Air leaves a pump barrel through this fitting, which feeds a hose and carries the pressure gauge. 200,000 a year, cheap, used outdoors.

Datum: the point where the gauge's axis crosses the air's axis, in mm. The barrel's boss ends 19 behind it and has an M10 x 1 thread, full from 21.5 to 33.5 behind the datum. In the boss's mouth an O-ring, 8.5 x 1.5, seals in a bore of 11, 2.5 deep. A lock nut, 3 thick, bears on the boss and fixes the direction. A check ball, 5 across, sits with its centre 35.2 behind the datum and lifts by 1.5; its light spring, 4.2 across and 9 long, must be held.

The gauge stands at a right angle. Its M10 x 1 stem reaches 6.9 deep and seals with a rubber washer, 14 across. The hose, 5 x 10, points straight on and is crimped. Pressure 7 bar; no passage under 2.

Three connections and crossing passages suit a zinc die casting, nickel plated. Slides from both ends core the bores, and only the threads and the O-ring's neck are machined.

The spigot carries M10 x 1 far enough for both boss and lock nut. Its plain nose ends 32.5 mm behind the gauge's axis, just clear of the closed ball. A pocket 8 mm deep holds the spring, and its mouth, 6.3 mm wide, lets the ball rise into it. A neck of 8.6 mm squeezes the O-ring by 20% in its 11 mm bore.

The gauge's port is a 15 mm boss, so the washer lies fully on its face. It is tapped 8.5 mm deep, more than the stem needs.

The hose barb has two ridges of 6.2 mm, which stretch the 5 mm hose, and a collar of 9 mm as a stop. The bore through it is 2.2 mm at its narrowest.

CAD program (CadQuery, mm):

```python
"""Tee. Air runs along z from the ball to the barb; the gauge's port looks along y."""

from math import radians, tan
import cadquery as cq


def revolved(plane, corners):
    """A body of revolution about the plane's upright axis, through corners (r, height)."""
    return cq.Workplane(plane).polyline(corners).close().revolve(360, (0, 0, 0), (0, 1, 0))


DRILL_CONE = tan(radians(31))  # height of a 118 degree point, for each mm of radius
THREAD = 10
PITCH = 1
BOSS_L = 20
TEE_AT, TEE_TIP, TEE_NOSE, TEE_THREAD, POCKET = 39, 6.5, 2, 19.5, 8  # the plain nose ends 1 mm short of the end of the boss's full thread
NECK_D = 8.6
NECK_L = 2.5
TEE_D, TEE_TOP, TEE_BARB, PORT_DRILL, PORT_TAP = 15, 10.5, 10.5, 10, 8.5
BARB_L = 11
BARB = [(4.5, -1.5), (4.5, 0), (2.6, 0), (2.6, 4), (3.1, 4), (2.6, 7.5), (3.1, 7.5), (2.4, BARB_L)]


def barb(z):
    """The profile of a hose barb whose collar ends at z."""
    return [(r, z + h) for r, h in BARB] + [(0, z + BARB_L)]


def tee_passages():
    """The ball's pocket with its passage, and the barb's bore."""
    tip, end = TEE_TIP - TEE_AT, TEE_BARB + BARB_L
    pocket = revolved("XZ", [(0, tip), (3.15, tip), (2.85, tip + POCKET), (1.6, tip + POCKET), (1.2, -2.5), (0, -2.5)])
    # the second largest circle is the rim of the pocket's floor
    pocket = pocket.edges("%CIRCLE").edges(cq.selectors.RadiusNthSelector(-2)).fillet(0.3)
    bore = revolved("XZ", [(0, 2.5), (1.1, 2.5), (1.55, end), (0, end)])
    return pocket, bore


machined = True

tip, r, core, floor = TEE_TIP - TEE_AT, THREAD / 2, (THREAD - PITCH) / 2, TEE_TOP - PORT_DRILL

stem = revolved("XZ", [(0, tip), (4.2, tip), (4.2, tip + TEE_NOSE), (r, tip + TEE_NOSE + 0.8), (r, tip + TEE_THREAD), (4.2, tip + TEE_THREAD + 0.8), (4.2, 0), (4.5, 0), *barb(TEE_BARB)])
body = revolved("XY", [(0, -5.5), (TEE_D / 2 - 0.2, -5.5), (TEE_D / 2, 0), (TEE_D / 2 - 0.3, TEE_TOP), (0, TEE_TOP)]).edges("<Y").fillet(2)
port = revolved("XY", [(0, -3), (3.7, -3), (4.15, TEE_TOP), (0, TEE_TOP)]).edges("<Y").fillet(1)

tee = stem.union(body).cut(port)
if machined:
    tee = tee.cut(revolved("XY", [(0, floor - core * DRILL_CONE), (core, floor), (core, TEE_TOP - PORT_TAP), (r, TEE_TOP - PORT_TAP), (r, TEE_TOP), (0, TEE_TOP)]))
for passage in tee_passages():
    tee = tee.cut(passage)
if machined:
    neck = BOSS_L - TEE_AT
    tee = tee.cut(revolved("XZ", [(NECK_D / 2, neck), (NECK_D / 2, neck - NECK_L), (r + 1, neck - NECK_L), (r + 1, neck)]))

result = tee
```
